- Holds the rear of a forearm splint on the arm, and is opened and closed by a therapist with one hand.
- Datum: the middle of the splint's section, at rim level. A 3.2 mm rivet on the far side sits 42 mm out and 22 mm up.
- On the thumb side hangs a wire ring. Its free bar is 2.5 mm thick, about 49 mm out and 9 mm down, with 20.5 mm of width inside.
- The underside of the arm lies 31 mm below the rim.
- It is tightened to about 20 N. When the hand lifts, the splint pivots on its rear foam pad, 40 mm behind this strap, which then carries about 40 N at most.
- It closes with hook tape on itself.
- Warm skin and sweat; 40 a year.

One hand can tighten a strap only if the other end holds itself. So this one is riveted on the far side, passes under the arm, turns round the ring's bar and doubles back on itself. The ring only turns the pull round and doesn't lessen it: the therapist's hand needs the full 20 N, and with friction at the bar (about 0.25 over half a turn) some 44 N. One hand can manage that.

I use loop-faced webbing, 20 mm wide and 1.2 mm thick. It fits the ring's 20.5 mm, and hook tape grips it anywhere, so one length suits thin and thick arms. It is cut hot, which seals the ends against fraying.

The whole run takes about 325 mm. Some 45 mm of that stands off the arm at the free end as a grip. The 3.2 mm rivet hole lies 9 mm from the fixed end, which leaves enough fabric behind it for this light load.

The part in build123d (millimetres):

```python
"""Forearm strap."""

import cmath
import functools
import math
from collections import namedtuple
from build123d import *

DRAFT = 0.06  # lean of the shells' flanks
WRIST_LIFT, WRIST_ROLL = 20, -5
Splint = namedtuple("Splint", "place fullness rows thumb_side far_side")  # rows: x, y0, y1, height; sides: trim line (x, z, corner radius)
FOREARM = Splint(
    Pos(0, 0, 35), 2.25,
    ((-18, -52, 49, 44), (5, -46, 44, 43), (28, -41.5, 40.5, 43), (55, -39, 39, 44), (90, -42, 42, 48),
     (130, -45, 45, 53), (170, -47, 47, 56), (210, -47, 47, 57), (250, -45, 45, 56)),
    ((3, 64, 0), (3, 39, 25), (-1, 26, 25), (-1, 0, 5), (184, 0, 25), (238, 47, 12), (238, 64, 0)),
    ((3, 64, 0), (3, 36, 15), (-11, 24, 10), (-11, 0, 5), (192, 0, 25), (238, 47, 12), (238, 64, 0)))
HAND = Splint(
    Pos(0, -7, 26) * Rot(Y=WRIST_LIFT) * Rot(X=WRIST_ROLL), 2.9,
    ((-110, -48, 46.5, 48.5), (-85, -49, 46.5, 47), (-60, -49, 47.5, 45.5), (-35, -48.5, 50, 45), (-15, -44, 52.5, 46), (4, -39, 54, 48)),
    ((-98, 56, 0), (-98, 0, 5), (-71, 0, 4), (-63, 22, 12), (-40, 22, 12), (-31, 0, 4), (-6, 0, 4), (-18, 31, 15), (-29, 39, 7), (-29, 56, 0)),
    ((-98, 56, 0), (-98, 44, 20), (-89, 3, 5), (-18, 3, 5), (-29, 33, 15), (-29, 56, 0)))
WEB_W, WEB_T, HOOK_T = 20, 1.2, 1.0
RING_WIRE = 2.5
RING_PITCH = 8
FOLD_R = (RING_WIRE + WEB_T) / 2
TAB_HEAD, TAB_REACH = 9, 13  # from the rivet to the tab's end, and to the ring
RIVET_HOLE = 3.2
RIVET_CAP = 9
Strap = namedtuple("Strap", "shell place near swing far under tail", defaults=[None] * 3)
STRAPS = {
    "Forearm": Strap(FOREARM, Pos(152, 0, 0), -76, 10, (62, 84), ((15, 1, 33), (-13, 1, 33)), (64, 32)),
    "Wrist": Strap(FOREARM, Pos(42, 0, 0), -52, 20, (56, 84), ((22, 3, 19), (-22, 2, 19)), (50, 26)),
    "Hand": Strap(HAND, Pos(-30, 0, 0) * Rot(Z=9), -64, 10, (55, 84), ((43, 0, 9), (-35, -1, 8)), None),
    "Web": Strap(HAND, Pos(-87, 0, 0) * Rot(Y=12) * Rot(Z=-4), -65, 5),
}
WEB_LEAVE, WEB_BEND_R, WEB_END = 25, 4, (-60, 75)  # its angle to the ring; x and angle of its far rivet
WEB_PALM, WEB_EDGE = Pos(-72, 0, -11) * Rot(Y=26) * Rot(X=4), Pos(-64, 40, -3) * Rot(Y=-10) * Rot(X=18)
WEB_HOOK_AT, WEB_HOOK_L = 3, 55


def oval(half, high, fullness, angle):
    """A point of a superellipse, at an angle from its crown."""
    s, c = math.sin(math.radians(angle)), math.cos(math.radians(angle))
    r = (abs(s) ** fullness + abs(c) ** fullness) ** (-1 / fullness)
    return half * r * s, high * r * c


@functools.cache
def mould_of(fullness, rows, depth, skirt):
    sections = []
    for k, (x, y0, y1, high) in enumerate(rows):
        x += depth * ((k == len(rows) - 1) - (k == 0))
        crown = [oval((y1 - y0) / 2 - depth, high - depth, fullness, a) for a in range(-90, 91, 15)]
        low = skirt + depth
        points = [(crown[0][0], -low), *crown, (crown[-1][0], -low)]
        points = [Vector(x, (y0 + y1) / 2 + y * (1 - DRAFT * z / abs(crown[0][0])), z) for y, z in points]
        sections.append(Wire([Edge.make_spline(points, parameters=list(range(len(points)))), Edge.make_line(points[-1], points[0])]))
    return Solid.make_loft(sections)


@functools.cache
def skin_of(fullness, rows, depth):
    return max(mould_of(fullness, rows, depth, 10 - depth / 2).faces(), key=lambda f: f.area)


def strike(shell, start, way, depth=0):
    """Where a ray from inside meets a shell's face, and the normal there."""
    start, way = Vector(start), Vector(way).normalized()
    hits = skin_of(shell.fullness, shell.rows, depth).find_intersection_points(Axis(start, way))
    point, normal = max(hits, key=lambda h: (h[0] - start).dot(way))
    return point, normal * math.copysign(1, normal.dot(way))


def frame(origin, up, along=(1, 0, 0)):
    up = Vector(up).normalized()
    return Plane(origin, x_dir=Vector(along) - up * up.dot(Vector(along)), z_dir=up).location


def at(place, x=0, y=0, z=0):
    return (place * Pos(x, y, z)).position


def way(place, x=0, y=0, z=0):
    return at(place, x, y, z) - place.position


def fan(angle):
    return Vector(0, math.sin(math.radians(angle)), math.cos(math.radians(angle)))


def spot(shell, x, angle):
    """A place on a shell's outer face, with z along the normal."""
    return frame(*strike(shell, (x, 0, 0), fan(angle)))


def belt(circles):
    """The straights (from, to) of a band that runs round circles (centre, radius; positive turns left), as complex numbers."""
    runs = []
    for (a, ra), (b, rb) in zip(circles, circles[1:]):
        heading = cmath.rect(1, cmath.phase(b - a) - math.asin((rb - ra) / abs(b - a)))
        runs.append((a - 1j * ra * heading, b - 1j * rb * heading))
    return runs


def band(circles, thickness):
    """The side view of such a band."""
    runs, xy = belt(circles), lambda p: (p.real, p.imag)
    with BuildSketch() as side:
        with BuildLine():
            for off in (thickness / 2, -thickness / 2):
                edge = [(a + (n := 1j * off * (b - a) / abs(b - a)), b + n) for a, b in runs]
                for a, b in edge:
                    Line(xy(a), xy(b))
                for (a, b), (c, _) in zip(edge, edge[1:]):
                    TangentArc(xy(b), xy(c), tangent=xy(b - a))
            for p, q in (runs[0], runs[-1][::-1]):
                n = 0.5j * thickness * (q - p) / abs(q - p)
                Line(xy(p + n), xy(p - n))
        make_face()
    return side.sketch


Ribbon = namedtuple("Ribbon", "start bends run_out")
Bend = namedtuple("Bend", "run angle radius skew")  # a straight, then a turn toward +z about a line that lies skew to the square


def past(place, bend, share=1):
    """The place on a ribbon's middle line, so far through its next bend."""
    turn, radius = bend.angle * share, math.copysign(bend.radius, bend.angle)
    drift = -math.radians(turn) * radius * math.tan(math.radians(bend.skew))
    return place * Pos(bend.run, 0, 0) * Rot(Z=bend.skew) * Pos(0, drift, radius) * Rot(Y=-turn) * Pos(0, 0, -radius) * Rot(Z=-bend.skew)


def onto(place, face, radius):
    """The bend that takes a ribbon from a place onto a plane face."""
    point, normal = at(place.inverse() * face), way(place.inverse() * face, z=1)
    turn, skew = math.acos(normal.Z), math.atan(normal.Y / normal.X)
    return Bend(point.dot(normal) / normal.X - radius * math.tan(turn / 2) / math.cos(skew), -math.copysign(math.degrees(turn), normal.X), radius, math.degrees(skew))


def make_ribbon(ribbon, width, thickness):
    def section(place, skew=0):
        return Wire.make_rect(thickness, width / math.cos(math.radians(skew)), Plane(place * Rot(Z=skew) * Rot(Y=90)))

    place, last = ribbon.start, section(ribbon.start)
    with BuildPart() as wound:
        for bend in ribbon.bends:
            turn = [section(past(place, bend, k / 8), bend.skew) for k in range(9)]
            add([Solid.make_loft([last, turn[0]], ruled=True), Solid.make_loft(turn)])
            place, last = past(place, bend), turn[-1]
        add(Solid.make_loft([last, section(place * Pos(ribbon.run_out, 0, 0))], ruled=True))
    return wound.part


def across(place):
    """A band's own frame in a section across the limb: x to the far side, y up."""
    return place * Plane.YZ.location


def touch(shell, place, angle, depth=0):
    """Where a band in a section touches a shell: the point, the normal, and the shell's slope across the band."""
    point, normal = strike(shell, place.position, way(place, *fan(angle)), depth)
    local = across(place).inverse()
    p, n = at(local, *point), way(local, *normal)
    return complex(p.X, p.Y), complex(n.X, n.Y) / math.hypot(n.X, n.Y), abs(n.Z)


def hugging(tangents, flat):
    """The arcs that join tangents (point, normal) in turn, clockwise, and leave a straight at each."""
    arcs = []
    for (p, n), (q, m) in zip(tangents, tangents[1:]):
        turn = cmath.phase(n / m)
        first = ((q - p) / m).real / math.sin(turn)
        corner = p - 1j * n * first
        reach = min(first, abs(q - corner)) - flat
        radius = reach / math.tan(turn / 2)
        arcs.append((corner + 1j * n * reach - n * radius, -radius))
    return arcs


Lacing = namedtuple("Lacing", "tab ring end strap hook")


@functools.cache
def lacing(name):
    """A strap's parts in its section: places of the tab's rivet, the ring and the far rivet, and the paths of webbing and hook tape."""
    s = STRAPS[name]
    seat = lambda p, n, slope, give=WEB_T / 3: (p + n * max(0, slope * WEB_W / 2 - give), n)
    place = lambda p, n, along: frame((p.real, p.imag, 0), (n.real, n.imag, 0), (along.real, along.imag, 0))
    tab, out = seat(*touch(s.shell, s.place, s.near), WEB_T / 8)
    bar = tab + out * complex(FOLD_R + WEB_T / 2, TAB_REACH)
    hang = 1j * out * cmath.rect(1, math.radians(s.swing))
    fold = bar + hang * RING_PITCH
    near = place(tab, out, 1j * out), place((bar + fold) / 2, -1j * hang, hang)
    if not s.under:
        return Lacing(*near, *slant_lacing(near[1]))
    flanks = [touch(s.shell, s.place, a) for a in s.far]
    (end, up), rim = [seat(p, n, max(slope for _, _, slope in flanks)) for p, n, _ in flanks]
    flank = hugging([(p + n * WEB_T / 2, n) for p, n in ((end, up), rim)], RIVET_CAP / 2)
    under = [(complex(y, z), -r) for y, z, r in s.under]
    back = lambda gap: [(c, gap - r) for c, r in under[::-1]]
    strap = [(end + up * complex(WEB_T / 2, TAB_HEAD), 0), *flank, *under, (fold, FOLD_R)]
    outer = back(WEB_T + HOOK_T)
    outer, tail = (outer, complex(*s.tail)) if s.tail else (outer[:1], belt(outer)[0][1])
    runs = belt([(fold, FOLD_R), *outer, (tail, 0)])
    inward = lambda p, run: p + 0.5j * (WEB_T + HOOK_T) * (run[1] - run[0]) / abs(run[1] - run[0])
    hook = [(inward(runs[1][0], runs[1]), 0), *back((WEB_T + HOOK_T) / 2)[1:len(outer)], (inward(tail, runs[-1]), 0)]
    return Lacing(*near, place(end, up, -1j * up), strap + outer + [(tail, 0)], hook)


def slant_lacing(ring):
    """The web strap's far rivet, and its webbing and hook tape as ribbons."""
    local, layer = strap_frame("Web").inverse(), WEB_T + HOOK_T
    palm_face, flank = local * WEB_PALM, local * spot(HAND, *WEB_END) * Pos(0, 0, WEB_T / 2) * Rot(X=180)
    places, bends = [ring * Pos(RING_PITCH / 2, 0, 0) * Rot(X=180) * Rot(Y=-WEB_LEAVE) * Pos(0, 0, FOLD_R)], []
    for face in (palm_face, local * WEB_EDGE, flank):
        bends.append(onto(places[-1], face, WEB_BEND_R))
        places.append(past(places[-1], bends[-1]))
    reach = at(places[-1].inverse() * flank).X
    runs = [bend.run for bend in bends] + [reach + TAB_HEAD]
    fold = Bend(runs[0], -180, FOLD_R, 0)
    folded = past(places[0] * Rot(Z=180), fold._replace(run=0))
    back = onto(folded, palm_face * Pos(0, 0, -layer) * Rot(X=180), WEB_BEND_R + layer)
    hook = places[1] * Pos(WEB_HOOK_AT, 0, -layer / 2)
    strap = Ribbon(places[-1] * Pos(runs[-1], 0, 0) * Rot(Z=180), [bend._replace(run=run) for bend, run in zip(bends, runs[1:])][::-1] + [fold, back],
                   at(past(folded, back).inverse() * hook, WEB_HOOK_L).X)
    return places[-1] * Pos(reach, 0, WEB_T / 2) * Rot(Y=180), strap, Ribbon(hook, [], WEB_HOOK_L)


def strap_frame(name):
    return across(STRAPS[name].place)


def make_webbing(path, thickness):
    """A band of a strap's width along a path in its section, or along a ribbon."""
    if isinstance(path, Ribbon):
        return make_ribbon(path, WEB_W, thickness)
    with BuildPart() as webbing:
        extrude(band(path, thickness), WEB_W / 2, both=True)
    return webbing.part


name = "Forearm"

with BuildPart() as strap:
    add(make_webbing(lacing(name).strap, WEB_T))
    with Locations(lacing(name).end):
        Cylinder(RIVET_HOLE / 2, 3 * WEB_T, mode=Mode.SUBTRACT)

result = strap.part
```
